A robot's wrist body pitches in a fork. A reducer carries it on the right; this part carries it on the left, and is put in last, from outside, through the fork's bore.

Distances are from the wrist centre, along the pitch axis:
- Wrist body: flat face at 42 with a 40 bore; four M4 threads on a 49 circle.
- Fork: a 78 bore from 44 to 60, for a 60 x 78 x 10 ball bearing whose outer ring must slide.
- A 10 mm shaft runs through your part at up to 3,000 rpm and needs two bearings of its own. A bevel gear's boss, 14 across, meets them at 28, and the shaft's collar, also 14, at 58.

Grease round the gear must not reach the belt outside. The wrist swings ±120° at 225°/s. The bearing in the fork sees about 1 kN. We build 300 a year.

One piece has to centre the wrist, carry a bearing outside and hold a fast shaft inside, all true to one axis. So it is turned from C45, with pilot, journal and first bearing seat cut in one chucking, and the journal then ground.

It runs from 28 to 58. The first 14 mm are a pilot, 39.96 across, in the wrist's bore. The journal is 60.01, tight for the inner ring, which is pressed on from the pilot end against a 64 mm lip. The whole passes through the 78 bore.

Each end has a 26.01 seat, 8 deep, for a 10 x 26 x 8 bearing. Gear boss and shaft collar meet their inner rings flush with the hub's ends. The bearings' middles are 22 apart, which steadies the shaft. Between them a 22 mm seat holds a 10 x 22 x 7 shaft seal, so the grease stays on the gear's side.

Four M4 screws are sunk 4.5 deep, so that their heads stay below the outer face.

The model, in CadQuery:

```python
"""Wrist hub. The wrist's left trunnion; it also carries the 10 mm shaft. z = 0 is its pilot end, 28 from the wrist centre, and +z points outward along the pitch axis"""

import cadquery as cq

LEAD_IN = 0.5
CLEARANCE = {4: 4.5}
COUNTERBORE = {4: 8}
PILOT_PLAY = 0.04
SLIP = 0.01
OVERSIZE = 0.01
WRIST_Y = 42
WRIST_BORE = 40
HUB_D, HUB_Y, HUB_BEARING_Y = 60, 58, 46
CROSS_SEAL = (10, 22, 7)  # DIN 3760 A
BEVEL_BACK = 28
BEARING_6000 = (10, 26, 8)
BEARING_6812 = (60, 78, 10)

HUB_L, HUB_PILOT_L = HUB_Y - BEVEL_BACK, WRIST_Y - BEVEL_BACK
HUB_LIP_Z, HUB_PILOT_R, HUB_R = HUB_BEARING_Y + BEARING_6812[2] - BEVEL_BACK, (WRIST_BORE - PILOT_PLAY) / 2, (HUB_D + OVERSIZE) / 2
HUB_PROFILE = [
    (HUB_PILOT_R - LEAD_IN, 0),
    (HUB_PILOT_R, LEAD_IN),
    (HUB_PILOT_R, HUB_PILOT_L),
    (HUB_R - LEAD_IN, HUB_PILOT_L),
    (HUB_R, HUB_PILOT_L + LEAD_IN),
    (HUB_R, HUB_LIP_Z),
    (HUB_D / 2 + 2, HUB_LIP_Z),
    (HUB_D / 2 + 2, HUB_L),
]
HUB_BORE = 20


def seat(d, depth):
    """A round pocket with a lead-in, down from z = 0."""
    r = d / 2
    return (
        cq.Workplane("XZ")
        .polyline([(0, 0), (r + LEAD_IN, 0), (r, -LEAD_IN), (r, -depth), (0, -depth)])
        .close()
        .revolve(360, (0, 0), (0, 1))
    )


bearing_seat = seat(BEARING_6000[1] + SLIP, BEARING_6000[2])
seal_seat = seat(CROSS_SEAL[1], CROSS_SEAL[2] + 1)

result = (
    cq.Workplane("XZ")
    .polyline([(HUB_BORE / 2, 0), *HUB_PROFILE, (HUB_BORE / 2, HUB_L)])
    .close()
    .revolve(360, (0, 0), (0, 1))
    .cut(bearing_seat.mirror("XY"))
    .cut(bearing_seat.translate((0, 0, HUB_L)))
    .cut(seal_seat.translate((0, 0, HUB_L - BEARING_6000[2])))
    .faces(">Z")
    .workplane(origin=(0, 0, HUB_L))
    .polarArray(49 / 2, 45, 360, 4)
    .cboreHole(CLEARANCE[4], COUNTERBORE[4], 4.5)
)
```
